Two of these stand back to back to form a 92 mm two-stage fan. Each holds one motor. Datum: the joint face on the fan's axis, z away from the joint, in mm.
- 92 square and 38 deep. Holes of 4.4 on an 82.5 square at both ends: push pins that grip 4.5 to 5.5 join the two frames, and isolators at the far end need a flange 2.5 thick.
- The two frames must register without tools.
- The motor's foot is 18 across and sits at z 6, with three M3 threads, 5 deep, on an 11 circle, one of them straight above the axis (+y).
- A ring-shaped board lies against the motor's shoulder, its near face at z 10. An O-ring 18 x 1.5 must press it there.
- The impeller is 86.9 across from z 12.7 outward, with four or five blades and a 42 hub.
- Four leads of 1.5 are soldered to the board in a row 13.2 below the axis, 2.6 apart. They leave the hub downward (-y) and must not be pulled off the board.
- 24 W, 10,000 rpm, air to 40 °C, UL 94 V-0.
- 200,000 a year.

PBT-GF30 V0 is stiff enough to keep a small tip gap in warm air, and injection moulding makes throat, struts and motor seat in one shot. The gate is a post in the hub, so the plastic flows outward from near the middle. A core forms the throat, and two side slides form the waist between the flanges.

The throat widens from 88 mm at the joint by 0.6° a side, which is the core's draft and leaves 0.7 mm at the blades' near edge.

Three struts carry the hub, a number that shares no factor with four or five blades. The lower one is wider and hollow. Its duct takes the leads two by two and narrows to 2.8 mm at the outer end, where it grips their 3 mm.

A ring round the motor's foot centres it. The ring's ledge at z 8.8 squeezes the O-ring to 1.2 mm against the board. A dowel and a hole at mirrored places register the second frame.

The model, in CadQuery:

```python
"""Fan frame."""

from math import radians, tan
import cadquery as cq

DRAFT = 0.6
M3_CLEAR = 3.6
FAN = 92
STAGE = 38
FAN_PITCH = 82.5
FAN_HOLE = 4.4
THROAT, RING_D, FLANGE, WALL = 88, 91.8, 2.5, 2
HUB_D, HUB_H, POST_D, POST_AT, DOWEL_D, DOWEL_H, DOWEL_AT = 42, 6, 4, (6.5, 4), 3, 2, (42, 30)
STRUTS, STRUT_W, DUCT_W, DUCT_H, DUCT_PINCH = 3, 3, 3.4, 3.2, 2.7   # the struts' number shares no factor with the blades'
FOOT_D = 18
MOTOR_PCD = 11
BOARD_Z = 10
CORD_SQUEEZED = 1.2
LEAD_Y = -13.2
LEAD_WINDOW = (11, 4.4, 1.5)
CORNERS = [(i * FAN_PITCH / 2, j * FAN_PITCH / 2) for i in (-1, 1) for j in (-1, 1)]


def turned(points):
    """A solid of revolution about z from (radius, z) points."""
    return cq.Workplane("XZ").polyline(points).close().revolve(360, (0, 0, 0), (0, 1, 0))


def bar(width, height, angle, start, end):
    """A bar of trapezoid section that lies on z = 0 and runs along -y from start to end."""
    top = width / 2 - height / tan(radians(angle))
    return (
        cq.Workplane("XZ", origin=(0, -start, 0))
        .polyline([(-width / 2, 0), (width / 2, 0), (top, height), (-top, height)])
        .close()
        .extrude(end - start)
    )


def frame_waist(reach):
    """The room between the flanges, which opens both ways for the side cores."""
    inner = FLANGE + FAN_PITCH / 2 * tan(radians(DRAFT))
    outer = inner - reach * tan(radians(DRAFT))
    return (
        cq.Workplane("XZ")
        .polyline([(-reach, outer), (0, inner), (reach, outer), (reach, STAGE - outer), (0, STAGE - inner), (-reach, STAGE - outer)])
        .close()
        .extrude(reach, both=True)
        .cut(cq.Workplane("XY").circle(RING_D / 2).extrude(STAGE))
    )


def frame_dish():
    """The hollow under the motor, with the leads' window and duct, whose narrow end grips them. The gate's post misses that of the other frame."""
    radius, depth = HUB_D / 2 - WALL, HUB_H - WALL
    post = turned([(0, 0), (POST_D / 2 - 0.3, 0), (POST_D / 2, depth), (0, depth)]).translate((*POST_AT, 0))
    dish = (
        turned([(0, 0), (radius, 0), (radius - 0.3, depth), (0, depth)])
        .cut(post)
        .faces(">Z").edges().fillet(0.6)
    )
    length, breadth, corner = LEAD_WINDOW
    window = (
        cq.Workplane("XY", origin=(0, LEAD_Y - 0.2, HUB_H))
        .rect(length, breadth)
        .extrude(-WALL - 1)
        .edges("|Z").fillet(corner)
    )
    dish = dish.union(window)
    for width, end in ((DUCT_W, THROAT / 2 - 1), (DUCT_PINCH, FAN / 2)):
        dish = dish.union(bar(width + 0.1, DUCT_H, 88, HUB_D / 2 - 2 * WALL, end))
    return dish


mouth = THROAT / 2 + STAGE * tan(radians(DRAFT))
frame = (
    cq.Workplane("XY")
    .rect(FAN, FAN)
    .extrude(STAGE)
    .edges("|Z").fillet((FAN - FAN_PITCH) / 2)
    .faces(">Z").workplane()
    .pushPoints(CORNERS)
    .hole(FAN_HOLE)
    .cut(frame_waist(FAN))
    .cut(turned([(0, 0), (THROAT / 2, 0), (mouth, STAGE), (0, STAGE)]))
)

seat, ledge = FOOT_D / 2 + 0.07, BOARD_Z - CORD_SQUEEZED   # a ring centres the motor, and its O-ring clamps the board on the motor's shoulder
frame = frame.union(
    turned([(0, 0), (HUB_D / 2, 0), (HUB_D / 2 - 0.2, HUB_H), (seat + 1.75, HUB_H), (seat + 1.65, ledge),
            (seat + 0.3, ledge), (seat + 0.04, ledge - 0.3), (seat, HUB_H), (0, HUB_H)])
)

for n in range(STRUTS):   # the first is hollow
    width, height = (STRUT_W, HUB_H - 0.4) if n else (DUCT_W + 3.4, HUB_H - 1)
    strut = (
        bar(width, height, 86, HUB_D / 2 - 1, THROAT / 2 + 0.5)
        .edges("|Y and >Z").fillet(width / 4)
        .rotate((0, 0, 0), (0, 0, 1), 360 * n / STRUTS)
    )
    frame = frame.union(strut)

frame = frame.cut(frame_dish())
frame = frame.cut(
    cq.Workplane("XY", origin=(0, 0, HUB_H))
    .polarArray(MOTOR_PCD / 2, 90, 360, 3)
    .circle(M3_CLEAR / 2)
    .extrude(-WALL)
)

# a dowel and its hole register the two frames
for (x, y), radius in ((DOWEL_AT, DOWEL_D / 2 - 0.08), (POST_AT, POST_D / 2 - 0.3)):
    tip = radius - DOWEL_H * tan(radians(DRAFT))
    dowel = (
        turned([(0, 0), (radius, 0), (tip, -DOWEL_H), (0, -DOWEL_H)])
        .faces("<Z").edges().chamfer(0.3)
        .translate((x, y, 0))
    )
    frame = frame.union(dowel)
frame = frame.cut(
    cq.Workplane("XY", origin=(-DOWEL_AT[0], DOWEL_AT[1], 0)).circle(DOWEL_D / 2).extrude(2 * FLANGE)
)

result = frame
```
